Behind the piston of an air cylinder, a second rod runs out through the rear cover and carries an adjustable stop. Please design it. The stop can pull on it with 1,056 N.

Datum is the rear clamped face of the piston pack. From there the front rod's 10.97 mm spigot projects 3 mm, followed by a 14 mm long M10 x 1.25 stud whose first 2.5 mm are a relief. The joint is tightened to 20 N m and clamps the pack.

The housing's rear face is 63 mm behind the datum with the piston forward and 18 mm with it back. A 16 mm bush sits 7 to 15 mm inside that face, and a seal's wiper reaches to 0.7 mm inside it.

The stop is a 55 mm sleeve, bored 17 mm for its first 41 mm and threaded M12 x 1.25 for the rest. Its nose stands 68 mm behind the datum at full stroke, and moves up to 41 mm nearer. A 7 mm lock nut follows it. Yearly need: 3,000.

The stop's nose at 68 mm marks where smooth rod can end and thread begin. The shank is 68 mm long, and the M12 x 1.25 tail adds 63 mm: 55 for the sleeve, 7 for the lock nut and 1 to spare. The tail's 10.2 mm neck sees 1,056 / 81.7 = 13 MPa.

C45 is turned from ground bar, then the shank is ground and hard chromed to 15.96 mm for bush and seal. A 60° centre hole in the tail supports the long thread against the tailstock while it is cut.

The socket starts with an 11 mm pilot bore, 4 mm deep, that takes the spigot and keeps both rods in line. The M10 thread runs on to 20 mm, 3 mm past the stud's tip, so the joint always closes on the pack. The wall round the pilot is about 2.5 mm.

Two flats, 14 mm across, let a spanner steady the rod while the stop is off.

CAD program (CadQuery, mm):

```python
"""Rear rod."""

from math import radians, tan
import cadquery as cq

STROKE = 45
ADJUSTMENT = 40
ROD_D = 16
EDGE = 0.3  # broken edges and small lead-ins
LEAD_IN = 0.5
COVER_END = 15
BUMPER_T = 3
PISTON_BORE = 11
CHROME = 0.02
SHANK_D = ROD_D - 0.04 - 2 * CHROME  # as ground; 15.96 once plated
ROD_PROUD = 5  # each shank's end stands this far out of the body when drawn in
SHANK_L = ROD_PROUD + STROKE + COVER_END + BUMPER_T
SPANNER_D, SPANNER_L, SPANNER_AF, SEAL_RAMP = 15.4, 4, 14, 0.5  # the flats let a spanner steady the rod while the stop is off
REAR_FLATS = 2
THREAD_CHAMFER = 1
STUD_THREAD = 10
RELIEF_L = 2.5
SOCKET_PILOT_L, SOCKET_THREAD_L, SOCKET_DRILL, SOCKET_DEPTH = 4, 20, 8.8, 23
TAIL_THREAD = 12
TAIL_NECK_D = 10.2
TAIL_L = 28 + ADJUSTMENT - ROD_PROUD
CENTRE_D, CENTRE_ANGLE = 3, 60  # centre hole


def turned(*points):
    """The solid revolved about Z from (diameter, z) points."""
    return cq.Workplane("XZ").polyline([(d / 2, z) for d, z in points]).close().revolve(360, (0, 0, 0), (0, 1, 0))


def shank():
    """The plated length of either rod, with the ramp that eases it through its seal."""
    step = SHANK_L - SPANNER_L
    return turned((0, 0), (SHANK_D - 2 * EDGE, 0), (SHANK_D, EDGE), (SHANK_D, step - SEAL_RAMP), (SPANNER_D, step),
                  (SPANNER_D, SHANK_L - EDGE), (SPANNER_D - 2 * EDGE, SHANK_L), (0, SHANK_L))


def spanner_flats(count):
    """What the flats take off a shank's end."""
    return (
        cq.Workplane("XY", origin=(0, 0, SHANK_L))
        .polarArray(ROD_D / 2, 0, 360, count)
        .rect(ROD_D - SPANNER_AF, SPANNER_AF)
        .extrude(-SPANNER_L)
    )


def threaded_end(d, neck_d, start, neck_l, length):
    """A male thread with its relief neck and chamfers."""
    neck, tip = start + neck_l, start + length
    return turned((0, start), (neck_d, start), (neck_d, neck - (d - neck_d) / 4), (d, neck + (d - neck_d) / 4),
                  (d, tip - THREAD_CHAMFER), (d - 2 * THREAD_CHAMFER, tip), (0, tip))


end, point = SHANK_L + TAIL_L, SOCKET_DRILL / 2 / tan(radians(70))
centre_hole = turned((0, end), (0, end - CENTRE_D / 2 / tan(radians(CENTRE_ANGLE / 2))), (CENTRE_D, end))
# Socket for the front rod: pilot bore, thread and drilled end
socket = turned(
    (0, 0), (PISTON_BORE + 2 * EDGE, 0), (PISTON_BORE, EDGE), (PISTON_BORE, SOCKET_PILOT_L),
    (STUD_THREAD, SOCKET_PILOT_L + LEAD_IN), (STUD_THREAD, SOCKET_THREAD_L),
    (SOCKET_DRILL, SOCKET_THREAD_L), (SOCKET_DRILL, SOCKET_DEPTH), (0, SOCKET_DEPTH + point))

result = (
    shank()
    .cut(spanner_flats(REAR_FLATS))
    .union(threaded_end(TAIL_THREAD, TAIL_NECK_D, SHANK_L, RELIEF_L, TAIL_L))
    .cut(centre_hole)
    .cut(socket)
)
```
